An encoder's glass disc turns between a base plate and a circuit board, both 47 mm across. The space round it must be closed to dust, and an infrared emitter held over the disc. Heights are from the base plate's top.
- The board's underside is at 9.5 mm; the part is bonded to it and lifts off with it.
- Three pillars, 5 mm across at the foot with 1° of taper, stand on a 39 mm circle.
- The disc is 32 mm across, with its top at 3.5 mm.
- The emitter's can is 4.7 mm across with a 5.4 mm flange, 0.3 thick. It hangs 13.3 mm from the axis, at 270°. The flange starts 0.5 mm below the board and the lens ends 5.5 mm below it.
- The notch in the base's rim, at 180°, is 4.2 mm wide.
- A cover of 48.5 mm bore surrounds everything.
- 100,000 a year.

One moulding in PBT-GF30 does both jobs: a thin wall round the disc, and an arm for the emitter.

The wall is 47 mm outside at the board and 1.1 to 1.5 mm thick. It leans by 1° for the mould, inside as well as outside. The pillars taper at the same angle, so the gap to them stays 0.2 mm over the full height.

It stops 0.2 mm above the base. The board then rests on its pillars and never on this ring, and the gap is too narrow to let much dust in. A key, 4 mm wide, drops into the base's notch and sets the angle.

The arm is 1.5 mm thick and lies against the board. It ends in a 5.2 mm deep holder with a 4.8 mm bore, which guides the can with 0.1 mm of play and stays 0.8 mm above the disc. A wider recess at the top takes the flange.

The part in CadQuery (millimetres):

```python
"""Dust ring. Bonded under the main board, it reaches to RING_GAP above the base."""

import math
import cadquery as cq


def tan(degrees):
    return math.tan(math.radians(degrees))


RIM_DRAFT = 1
CHEEK_DRAFT = 0.5
ENCODER_D = 47
BASE_PLAY = 0.2
PILLAR_H = 9.5
RING_BORE, RING_GAP, KEY_W, KEY_H, KEY_ANGLE = 44.4, 0.2, 4, 1.5, 180
TRACK_Y, ARM_T, HOLDER_D, HOLDER_H = -13.3, 1.5, 7.8, 5.2  # the light beam passes the disc at TRACK_Y
LED_D = 4.7
LED_FLANGE_D = 5.4
LED_FLANGE_T = 0.3
LED_OFF = 0.5
LED_PLAY = 0.1


def half_section(*points):
    """A section through the axis, from (radius, z) points."""
    return cq.Workplane("XZ").polyline(points).close()


outer, inner, beam, slope = ENCODER_D / 2, RING_BORE / 2, (LED_D + LED_PLAY) / 2, PILLAR_H * tan(RIM_DRAFT)

ring = half_section(
    (inner, RING_GAP), (outer - slope, RING_GAP), (outer, PILLAR_H), (inner - slope, PILLAR_H)
).revolve(360, (0, 0, 0), (0, 1, 0))

key = (
    cq.Workplane("XY", origin=(0, 0, RING_GAP))
    .circle(outer - slope)
    .circle(inner)
    .extrude(-KEY_H)
    .intersect(
        cq.Workplane("XY", origin=(0, 0, RING_GAP))
        .polarArray(outer, KEY_ANGLE, 360, 1)
        .rect(2 * KEY_W, KEY_W)
        .extrude(-KEY_H)
    )
)

arm_l = (outer + inner) / 2 + TRACK_Y
arm = (
    cq.Workplane("XY", origin=(0, 0, PILLAR_H))
    .center(0, TRACK_Y - arm_l / 2)
    .rect(HOLDER_D - 1, arm_l)
    .extrude(-ARM_T)
)

holder_base = cq.Vector(0, TRACK_Y, PILLAR_H - HOLDER_H)
holder = cq.Workplane(
    obj=cq.Solid.makeCone(HOLDER_D / 2 - HOLDER_H * tan(RIM_DRAFT), HOLDER_D / 2, HOLDER_H, holder_base)
)
bore = cq.Workplane(obj=cq.Solid.makeCone(beam, beam + HOLDER_H * tan(CHEEK_DRAFT), HOLDER_H, holder_base))
flange_seat = (
    cq.Workplane("XY", origin=(0, TRACK_Y, PILLAR_H))
    .circle((LED_FLANGE_D + BASE_PLAY) / 2)
    .extrude(-(LED_OFF + LED_FLANGE_T))
)

result = ring.union(key).union(arm).union(holder).cut(bore).cut(flange_seat)
```
